In a robot's forearm, a long drive shaft ends at this pinion, which drives one of the wrist's gear trains. Distances run rearward from the front face of the teeth.

- Drives a wheel of module 2, 42 teeth, 16 mm wide, at 60 mm centres, from 0 to 16.
- Runs in two ball bearings 25 x 47 x 12, at 39 to 51 and 86 to 98, with a spacer between them. A 25 mm circlip 1.2 thick holds the rear one.
- A 25 mm lip seal runs at 101 to 108 and is pushed on from behind.
- A coupling with 17 internal teeth of module 1 slides on from behind. It begins at 114 and needs 12 mm of engagement, starting 13 mm inside. A rubber ring of 14 mm bore sits in its mouth.
- Goes in from behind through a 42 mm bore.
- 6.4 N m for long, 14 N m in a stop, 4,970 rpm.
- Flanks cannot be ground here. 1,000 a year.

Sixty millimetre centres and 42 teeth leave 18 for the pinion. It is 40 mm over the tips and passes the 42 mm bore, so shaft and gear can be one piece.

The teeth overhang the front bearing by 37 mm. At 6.4 N m the tooth force is 378 N, and the front bearing carries 378 x 84 / 47 = 676 N. Between teeth and bearing the shaft is 30 mm, which makes the bearing's shoulder and stays under the 31 mm tooth root, so the hob runs out freely.

The 25 mm seat is ground and runs on to 113, with a slim cone at its end for the seal's lip. Behind it a 14 mm neck takes the rubber ring and the hob's run-out. Then come 12 mm of spline and a 5 mm nose that finds the coupling. The neck sees 26 MPa in a stop. The steel is tempered 42CrMo4, finish-hobbed and induction-hardened.

The part in FreeCAD (millimetres):

```python
"""A5 pinion. Its axis is z, and z = 0 lies at the wrist's centre: the front face of the teeth is at z = -395, and rearward is -z."""

import math
import FreeCAD as App
import Part
from FreeCAD import Vector

FOREARM_LENGTH = 1220


def polar(radius, angle):
    return radius * math.cos(math.radians(angle)), radius * math.sin(math.radians(angle))


def evenly(count, start=0):
    return [start + 360 * k / count for k in range(count)]


def seal_lead_in(d, height):
    """The cone of 18 degrees over which a seal's lip is pushed onto its track (DIN 3760)."""
    return [(d / 2 - 1, height), (d / 2, height + 3)]


def turned(profile):
    """Revolves (radius, height) corners about the z axis."""
    points = [Vector(r, 0, z) for r, z in profile]
    face = Part.Face(Part.makePolygon([*points, points[0]]))
    return face.revolve(Vector(0, 0, 0), Vector(0, 0, 1), 360)


MODULE = 2
PINION_TEETH = 18
GEAR_WIDTH = 16
BACKLASH = 0.04
BEARINGS = {"6005": (25, 47, 12)}  # ISO 15
ARM_FRONT = 752
ENTRY_REAR = ARM_FRONT - FOREARM_LENGTH
SEAL_ROOM = 10
PINION_SPACER = (25.1, 30, 35)
ENTRY_NOSE, PINION_SEAT = ENTRY_REAR - PINION_SPACER[2], SEAL_ROOM + 2 * BEARINGS["6005"][2] + PINION_SPACER[2]


def teeth_outline(module, teeth, z, backlash=BACKLASH, addendum=1):
    """Involute teeth of 20 degrees, the first on +x."""
    pitch = module * teeth / 2
    base, root, tip = pitch * math.cos(math.radians(20)), pitch - 1.25 * module, pitch + addendum * module

    def half(r):
        rolled = [math.acos(min(base / radius, 1)) for radius in (pitch, r)]
        lag = [math.tan(a) - a for a in rolled]
        return math.degrees((math.pi * module / 2 - backlash) / (2 * pitch) + lag[0] - lag[1])

    def place(r, angle):
        return Vector(*polar(r, angle), z)

    def spline(points):
        curve = Part.BSplineCurve()
        curve.interpolate(points)
        return curve.toShape()

    radii = [root + (tip - root) * share for share in (0, 0.2, 0.4, 0.6, 0.8, 1)]
    edges = []
    for middle in evenly(teeth):
        rising = [place(r, middle - half(r)) for r in radii]
        falling = [place(r, middle + half(r)) for r in radii[::-1]]
        edges += [spline(rising), Part.Arc(rising[-1], place(tip, middle), falling[0]).toShape(), spline(falling),
                  Part.LineSegment(falling[-1], place(root, middle + 360 / teeth - half(root))).toShape()]
    return Part.Wire(edges)


def spur(module, teeth, low, high):
    return Part.Face(teeth_outline(module, teeth, low)).extrude(Vector(0, 0, high - low))


SPLINE_MODULE, SPLINE_TEETH, SPLINE_LENGTH, TAIL_NECK_D, TAIL_NOSE, TAIL_LENGTH = 1, 17, 12, 14, 5, 31
PINION_SHOULDER = ENTRY_NOSE - 5

clip, shoulder, x = ENTRY_NOSE + SEAL_ROOM, ENTRY_NOSE + PINION_SEAT, -411
tail = PINION_SHOULDER - TAIL_LENGTH
low = tail + TAIL_NOSE
edge = 0.5

# The shaft ends inside the gear, which carries the front face
profile = [
    (0, tail), (TAIL_NECK_D / 2 - edge, tail), (TAIL_NECK_D / 2, tail + edge), (TAIL_NECK_D / 2, PINION_SHOULDER),
    *seal_lead_in(25, PINION_SHOULDER),
    (25 / 2, clip - 1.3), (23.9 / 2, clip - 1.3), (23.9 / 2, clip), (25 / 2, clip),
    (25 / 2, shoulder), (30 / 2, shoulder), (30 / 2, x + GEAR_WIDTH / 2), (0, x + GEAR_WIDTH / 2),
]
shaft = turned(profile)
gear = spur(MODULE, PINION_TEETH, x, x + GEAR_WIDTH)
spline = spur(SPLINE_MODULE, SPLINE_TEETH, low, low + SPLINE_LENGTH)

result = shaft.fuse(gear).fuse(spline).removeSplitter()
Part.show(result)
```
